Five posts hold the top plate of a light quadcopter 19 mm above its electronics deck. That makes 7,500 posts a year.

Take the deck's surface as zero. An M3 screw comes up from below and enters the post by 4 mm. Another comes down through the top plate at 19 mm and enters by 3.7 mm. Both are tightened to 0.5 N m, a pull of about 830 N. The assembler holds the post with bare fingers while driving them.

Circuit boards stand close by, so the post must stay within 6 mm diameter. One post also carries a soft push-on collar that must not slip. The craft lands in damp grass. The whole frame has about 1 g of mass in reserve, so a gram on each post is too much.

Mass decides the material. A 5 mm post in 7075 aluminium weighs about 0.7 g; in steel it would weigh about 2 g. It is turned from bar and anodised against damp.

The smallest section is the end face, where 6.7 mm² remain between the outer chamfer and the thread's mouth. The 830 N pull makes 125 MPa there, far below what 7075 bears.

A round post has no flats for a spanner, so a shallow diamond knurl, 0.08 mm deep, gives the fingers a grip and keeps the collar from slipping. The knurl stays between the 0.3 mm end chamfers, so both end faces sit square on the plates.

A 2.5 mm bore runs right through, and each end is tapped 6 mm deep, more than either screw reaches. A 3.3 mm countersunk mouth starts the screw straight.

The part in build123d (millimetres):

```python
"""Standoff."""

from build123d import *

STANDOFF_H = 19
M3 = 3
M3_CORE = 2.5
STANDOFF_D = 5
STANDOFF_CHAMFER, STANDOFF_MOUTH = 0.3, 3.3
STANDOFF_THREAD = 6
KNURL_COUNT, KNURL_ROWS, KNURL_STEP = 18, 15, 1.1  # diamonds round it, and staggered rows along it
KNURL_DIAMOND, KNURL_SINK = (0.7, 1.8), 0.08

# Diamond knurl between the end chamfers, M3 at both ends
width, length = KNURL_DIAMOND
with BuildPart() as diamond:
    with BuildSketch(Plane.YZ.offset(-KNURL_SINK)):
        Polygon((width / 2, 0), (0, length / 2), (-width / 2, 0), (0, -length / 2), align=None)
    extrude(amount=2 * KNURL_SINK)
rows = [Location((0, 0, STANDOFF_H / 2 + (k - KNURL_ROWS // 2) * KNURL_STEP), (0, 0, k * 180 / KNURL_COUNT)) for k in range(KNURL_ROWS)]
with BuildPart() as post:
    Cylinder(STANDOFF_D / 2, STANDOFF_H, align=(Align.CENTER, Align.CENTER, Align.MIN))
    chamfer(post.edges().filter_by(GeomType.CIRCLE), STANDOFF_CHAMFER)
    Hole(M3_CORE / 2)
    with Locations(Plane.XY.offset(STANDOFF_H), -Plane.XY):
        CounterSinkHole(M3 / 2, STANDOFF_MOUTH / 2, STANDOFF_THREAD, counter_sink_angle=90)
    with Locations(*rows), PolarLocations(STANDOFF_D / 2, KNURL_COUNT):
        add(diamond.part, mode=Mode.SUBTRACT)

result = post.part
```
